A track's idler is pushed out by an M16 screw rod, and the frame needs an anchor for that rod to push against. Datum: the rod's axis, which runs lengthwise. The frame is two upright plates with inner faces 30.4 mm apart; where you sit, their top edges are 30 mm below the rod's axis and their bottom edges 86 below. The rod slides through you while it is adjusted. A standard M16 nut, 24 across flats, bears on the side toward the idler, and a thin one locks on the other side. Peak drive torque can put 5 kN along the rod, away from the idler. Mud, grit and rain are normal. We need 400 a year.

The rod runs 30 mm above the frame plates, so this is a short cantilever. At the plates' top edge the moment is 5 kN x 30 mm = 150 N m. A section 30.4 wide and 15 thick takes that at 132 MPa, against 235 for S235.

The width simply fills the gap between the plates. The bracket reaches 78 mm below the rod, which puts 48 mm of its height between the plates for welding and still stops short of their lower edges. Above the axis there are 18 mm of metal, enough to back the whole nut, with the top corners rounded to 8. The rod's hole is 17.5 mm and plain: the nuts do the holding, and 1.5 mm of play lets a gritty rod slide and forgives a frame that moved in welding. The blank is laser-cut and the hole is drilled in a jig.

The part in OpenSCAD (millimetres):

```openscad
// Tension bracket.

$fn = 96;

PLATE_GAP = 30.4;
BLOCK_T = 15; // along the rod
TENSION_HOLE = 17.5;
TENSION_RIM = 18;
BRACKET_DOWN = 78;
CORNER_R = 8;
eps = 0.01;

// An upright plate with the tension rod's axis at its origin.
module eye_plate(width, down) {
    hull() {
        translate([-width / 2, -down])
            square([width, down]);
        for (side = [-1, 1])
            translate([side * (width / 2 - CORNER_R), TENSION_RIM - CORNER_R])
                circle(r = CORNER_R);
    }
}

difference() {
    linear_extrude(height = BLOCK_T)
        eye_plate(PLATE_GAP, BRACKET_DOWN);
    translate([0, 0, -eps])
        cylinder(h = BLOCK_T + 2 * eps, d = TENSION_HOLE);
}
```
